Cables pass down through the centre of a robot's slewing joint, and this part keeps gear oil away from them while it turns with the column at up to 123°/s. Measured down from the column's deck, it passes a 100 mm bore 30 mm deep, then a gear with a 106 mm bore that spins round it, and then a fixed 100 x 120 x 12 mm lip seal lying 194 to 206 mm below. The deck has four M5 threads on a 113 mm circle, the first at 15°, on a faced seat of 130 mm; an acetal liner, 88.1 mm across down to 30 mm below the deck and 87 mm further down, is pressed in from above. Yearly need: 400.

Oil must be kept out at two places: a still joint in the deck and a turning one at the lip seal. One outside diameter of 99.96 mm serves both, and clears the spinning gear by 3 mm all round.

The part is turned from S355 tube and blackened. At 123°/s the seal's lip sees only 0.1 m/s, so the track isn't hardened. The tube ends 215 mm below the deck, 9 mm past the seal, and a 1.5 mm chamfer leads it through the lip.

An O-ring groove 10 mm below the flange seals the deck bore. The 88 mm bore grips the liner and leaves a 6 mm wall, or 4.4 mm under the groove. The flange is 126 mm across and 6 mm thick, which puts the four 5.5 mm screw holes midway between its rim and the tube.

The part in OpenSCAD (millimetres):

```openscad
// Cable tube.

$fn = 192;

clearance = 5.5;  // M5
play = 0.04;

start = -215;
fit = 100;
tube_d = fit - play;
flange_d = 126;
flange = 6;
bore = 88;
chamfer = 1.5;

groove_z = -10;
groove_d = fit - 3.2;
groove_width = 2.7;

bolt_circle = 113;
bolt_count = 4;
bolt_start = 15;

eps = 0.1;

// The outline of the tube as (radius, z), with a chamfer on each edge that stands out.
module contour() {
    polygon([
        // outside
        [tube_d / 2 - chamfer, start],
        [tube_d / 2, start + chamfer],
        [tube_d / 2, 0],
        [flange_d / 2 - chamfer, 0],
        [flange_d / 2, chamfer],
        [flange_d / 2, flange - chamfer],
        [flange_d / 2 - chamfer, flange],
        // inside
        [bore / 2 + chamfer, flange],
        [bore / 2, flange - chamfer],
        [bore / 2, start + chamfer],
        [bore / 2 + chamfer, start]
    ]);
}

// The groove for a 2 mm O-ring on a spigot, squeezed 20% by the bore.
module ring_groove() {
    translate([groove_d / 2, groove_z - groove_width / 2])
        square([fit - groove_d, groove_width]);
}

module tube_bolts() {
    for (k = [0 : bolt_count - 1])
        rotate([0, 0, bolt_start + 360 * k / bolt_count])
            translate([bolt_circle / 2, 0, -eps])
                cylinder(d = clearance, h = flange + 2 * eps);
}

difference() {
    rotate_extrude()
        difference() {
            contour();
            ring_groove();
        }
    tube_bolts();
}
```
